This piece joins the two crossing axes of a robot's wrist; the same piece serves the neck. The datum is the point where the axes meet: x along the pitch axis, y along the second axis.

It carries a joint module whose mounting face is at y −16 and whose output points to −y. The hand or head bolts to that output at y −23 and turns with it. The module has a 33 mm pilot, 2 mm high, a 29 mm turning head and four M2 case screws on a 38 mm circle. Its body, 43 mm across, reaches 45.5 mm back to +y.

On the pitch side, a bracket plate lies between x 26 and 32. In it sits a 20 × 31 × 5 bearing, from x 27 to 32. A drive lever lies against the bearing's end at x 32, with a 7 mm pilot, four M2.5 screws on a 13 mm circle and a 2.5 mm dowel on that circle.

Pitch is ±60 degrees with up to 4.8 N m. A blocked hand can put 36 N m across the joint. We build 30 a year, for indoor use.

The module's body fills the place where the axes meet, so the cross has to pass round it and reach its bearing on one side only.

A ring, 46 mm across and 6 mm thick, holds the module by its pilot and four screws. From it one leg runs back beside the module. The leg is bored to 44 mm, which leaves 0.5 mm round the body, and its outer face is flat at x 25.5, 0.5 mm short of the bracket. Between them it is a crescent: 3.5 mm thick in the middle, and deeper toward both horns, where it resists bending. The horns' edges are thinner: 2.5 mm wide at the ring, and running out to a sharp edge near the leg's end.

The journal grows from the leg. A 23 mm shoulder stops the bearing's inner ring, which is lightly pressed on. The journal's end is reamed for the lever's pilot, tapped M2.5 and reamed for a pressed dowel.

It is milled from 7075. By estimate it stays below yield at 36 N m; this is to be tested. The bearing is weaker than the cross in that case.

CAD program (CadQuery, mm):

```python
"""Cross. Carries the second module of a wrist or the neck across its own journal; its leg is a crescent round that module. Origin: where the axes meet."""

import cadquery as cq

CLEAR = 2.4
COUNTERBORE = 4.3
LEAD_IN = 0.4
GRIP = 0.02  # interference of a press fit
RING_GRIP = 0.005

PILOT_H = 2
M43_D, M43_CASE_PCD, M43_PILOT, M43_HEAD = 43, 38, 33, 29
M43_CASE_SCREWS, M43_WALL, M43_NOSE, M43_DOWEL = 4, 4, 7, 2.5
JOURNAL, BEARING_W = 20, 5
WRIST_PLATE_X = 26
WRIST_PLATE_T = 6
CROSS_FACE, CROSS_RING_D, CROSS_RING_T, CROSS_HORN_X, CROSS_LEG_X, CROSS_TIP_W, CROSS_PCD, CROSS_PILOT = 23, 46, 6, (8, 17.5), 25.5, 32, 13, 7
CROSS_END = WRIST_PLATE_X + WRIST_PLATE_T

leg_in = (M43_D + 1) / 2
face, r, end, tip = M43_NOSE - CROSS_FACE, CROSS_RING_D / 2, JOURNAL / 2 + 3, CROSS_TIP_W / 2
journal_end = CROSS_END - 0.1
shoulder = CROSS_END - BEARING_W

seat = cq.Workplane("XZ", origin=(0, face, 0))

# Leg
horns = (
    cq.Workplane("XY")
    .polyline([(CROSS_HORN_X[0], face), (CROSS_LEG_X, face), (CROSS_LEG_X, end), (CROSS_HORN_X[1], end)])
    .close()
    .extrude(r, both=True)
)
leg = (
    cq.Workplane("YZ")
    .polyline([(face, -r), (end, -tip), (end, tip), (face, r)])
    .close()
    .extrude(CROSS_LEG_X)
    .edges("|X and >Y")
    .fillet(tip - 1)
    .intersect(horns)
    .cut(seat.circle(leg_in).extrude(face - end))
)

# Ring
ring = (
    cq.Workplane("XZ", origin=(0, face, 0))
    .moveTo(0, r)
    .lineTo(CROSS_LEG_X, r)
    .lineTo(CROSS_LEG_X, -r)
    .lineTo(0, -r)
    .threePointArc((-r, 0), (0, r))
    .close()
    .extrude(CROSS_RING_T)
)

# Journal
collar = cq.Workplane("YZ", origin=(CROSS_LEG_X, 0, 0)).circle((JOURNAL + 3) / 2).extrude(shoulder - CROSS_LEG_X)
journal = (
    cq.Workplane("YZ", origin=(shoulder, 0, 0))
    .circle((JOURNAL + RING_GRIP) / 2)
    .extrude(journal_end - shoulder)
    .edges(">X")
    .chamfer(LEAD_IN)
)

# A seat with a lead-in
pilot_depth = PILOT_H + 0.3
pilot = (
    cq.Workplane("XY")
    .polyline([
        (0, face),
        (M43_PILOT / 2 + LEAD_IN, face),
        (M43_PILOT / 2, face - LEAD_IN),
        (M43_PILOT / 2, face - pilot_depth),
        (0, face - pilot_depth),
    ])
    .close()
    .revolve(360, (0, 0, 0), (0, 1, 0))
)
head = cq.Workplane("XZ", origin=(0, face, 0)).circle((M43_HEAD + 1) / 2).extrude(CROSS_RING_T)

cross = leg.union(ring).union(collar).union(journal).cut(pilot).cut(head)

# Clearance holes and counterbores of the case screws
cross = (
    cross.copyWorkplane(cq.Workplane("XZ", origin=(0, face - CROSS_RING_T, 0)))
    .polarArray(M43_CASE_PCD / 2, 180 / M43_CASE_SCREWS, 360, M43_CASE_SCREWS)
    .cboreHole(CLEAR, COUNTERBORE, CROSS_RING_T - M43_WALL, CROSS_RING_T)
)

# Pilot, threads at their major diameter and dowel in the end of the journal
journal_face = cq.Workplane("YZ", origin=(journal_end, 0, 0))
cross = (
    cross.copyWorkplane(journal_face)
    .pushPoints([(0, 0)])
    .hole(CROSS_PILOT, CROSS_END - leg_in)
    .copyWorkplane(journal_face)
    .polarArray(CROSS_PCD / 2, 45, 360, 4)
    .hole(2.5, CROSS_END - leg_in + 1)
    .copyWorkplane(journal_face)
    .pushPoints([(CROSS_PCD / 2, 0)])
    .hole(M43_DOWEL - GRIP, 5)
)

result = cross
```
